- Job: lifts and lowers the bridge that carries both eyepieces of opera glasses. It is driven by a turning tube and does not turn itself.
- Heights are from the top bridge's underside, fully wound in.
- Top bridge: pocket 6.0 x 4.8 mm, corners R1.1, floor at +1.2. An M3 screw from above reaches -3.5 and clamps with 1,330 N.
- Bush: 6.0 mm bore, lower end at -10.5. It guides the rod and is the outer stop, after 12 mm of rise.
- Tube: bore 6.1 mm with a right-hand, two-start square thread, 5 mm lead, grooves 1.3 mm wide and 7.7 mm across, from -25.5 to -12.2.
- Foot: inner stop, at -27.5.
- Loads: 440 N against a stop; 1.5 Nm of bending from a hand on one eyecup.
- Partly visible, handled, greased thread. 1,500 a year.

Part of the rod shows and is touched, so I use 303 stainless steel, turned and polished.

The stops fix the main lengths. The rod is 28.7 mm long, and its thread ends 12 mm below the bush, at -22.5. That leaves a thread 5 mm long, 7.6 mm across, with ribs 1.26 mm wide for 0.04 mm of flank play. Its 6.0 mm root stands just above the 5.94 mm shank, so the threading tool runs out freely.

The shank is a running fit in the bush. Two flats, 4.74 mm apart and 1.4 mm long, key the top in its pocket. The whole end seats on the pocket's floor, so the screw pulls metal to metal.

The top is tapped M3 for 6 mm and drilled to 8 mm. There the 1.5 Nm gives about 80 MPa, the worst bending in the rod.

The part in build123d (millimetres):

```python
"""Focus rod, upright from its lower end at z = 0, which is -27.5 in the brief.

The Z_ heights are from the bottom of the glasses, with the rod 4.5 mm out.
"""

from build123d import *

PLATE = 3
CELL_H = 4.2
BARREL_H = 26.5
DRAWN = 8.5  # between the middle and top bridges
Z_BARREL = CELL_H + PLATE
Z_MIDDLE = Z_BARREL + BARREL_H
Z_COLLAR = Z_MIDDLE + PLATE
Z_TOP = Z_COLLAR + DRAWN
PLAY = 0.06  # off the shaft of a running fit
FLOAT = 0.4  # end room that takes up the scatter of the sheet's thickness
EDGE = 0.3  # broken edges and thread starts
DEBURR = 0.2  # mouths of bores, rims of lenses
FINE = 0.5  # pitch of the metric fine threads
ENGAGED = 3  # length of a spigot in its thread
THREADED = ENGAGED + FINE
TOP_M, TOP_PITCH, TOP_HOLE = 3, 0.5, 3.4  # ISO M3 and its clearance hole


def back(profile):
    """The profile walked the other way."""
    arcs = [(), *[tuple(-r for r in point[2:]) for point in profile[:0:-1]]]
    return [(*point[:2], *arc) for point, arc in zip(profile[::-1], arcs)]


def core(thread, pitch=FINE):
    """Radius of the bore that takes a thread."""
    return (thread - pitch) / 2


def spigot(thread, root, tip):
    """Profile of a threaded spigot from its root to its chamfered tip."""
    return [(thread / 2, root), (thread / 2, tip - EDGE if tip > root else tip + EDGE), (thread / 2 - EDGE, tip)]


ROD_D = 6
ROD_R = (ROD_D - PLAY) / 2
LEAD, STARTS, GROOVE_W, THREAD_D, THREAD_L = 5, 2, 1.3, 7.6, 5
EXTENDED = 4.5
FLANK_PLAY = 0.04
ROD_GROOVE_W = LEAD / STARTS - GROOVE_W + FLANK_PLAY
FOOT_H = 2.1
Z_TUBE = Z_BARREL + FLOAT + FOOT_H
FLATS = 4.8
POCKET = 1.2
FLATS_H = POCKET + DEBURR
Z_ROD = Z_TUBE + THREADED + EXTENDED
ROD_L = Z_TOP + POCKET - Z_ROD
ROD_TAPPED, ROD_DRILLED = 6, 8
ROD_OUTSIDE = [*back(spigot(THREAD_D, THREAD_L, 0)), (ROD_R, THREAD_L), (ROD_R, ROD_L)]


def section(profile):
    """The closed profile as a sketch to revolve."""
    with BuildSketch(Plane.XZ) as sketch:
        with BuildLine():
            for start, end in zip(profile, [*profile[1:], profile[0]]):
                if len(end) == 3:
                    RadiusArc(start[:2], end[:2], end[2])
                elif start[:2] != end:
                    Line(start[:2], end)
        make_face()
    return sketch.sketch


def helical(radius, lead, starts, depth, widths, start, turns):
    """Right-hand grooves, from the radius to a depth further out; the first has its middle at height start on +x."""
    with BuildPart() as turn:
        with BuildLine() as path:
            Helix(lead, lead, radius)
        inner, outer = widths[0] / 2, widths[1] / 2
        add(section([(radius, -inner), (radius + depth, -outer), (radius + depth, outer), (radius, inner)]))
        sweep(path=path.line, is_frenet=True)
    return [Pos(Z=start + k * lead / starts) * turn.part for k in range(turns * starts)]


def square_thread(inner, outer, width, start, turns):
    return helical(inner, LEAD, STARTS, outer - inner, (width, width), start, turns)


with BuildPart() as part:
    revolve(section([(0, 0), *ROD_OUTSIDE, (0, ROD_L)]), Axis.Z)
    for groove in square_thread(ROD_D / 2, THREAD_D / 2 + EDGE, ROD_GROOVE_W, -LEAD, 3):
        add(groove, mode=Mode.SUBTRACT)
    with BuildSketch(Plane.XY.offset(ROD_L)):
        Circle(ROD_D)
        Rectangle(2 * ROD_D, FLATS - PLAY, mode=Mode.SUBTRACT)
    extrude(amount=-FLATS_H, mode=Mode.SUBTRACT)
    with Locations((0, 0, ROD_L)):
        CounterSinkHole(TOP_M / 2, TOP_HOLE / 2, ROD_TAPPED, 90)
        Hole(core(TOP_M, TOP_PITCH), ROD_DRILLED)

result = part.part
```
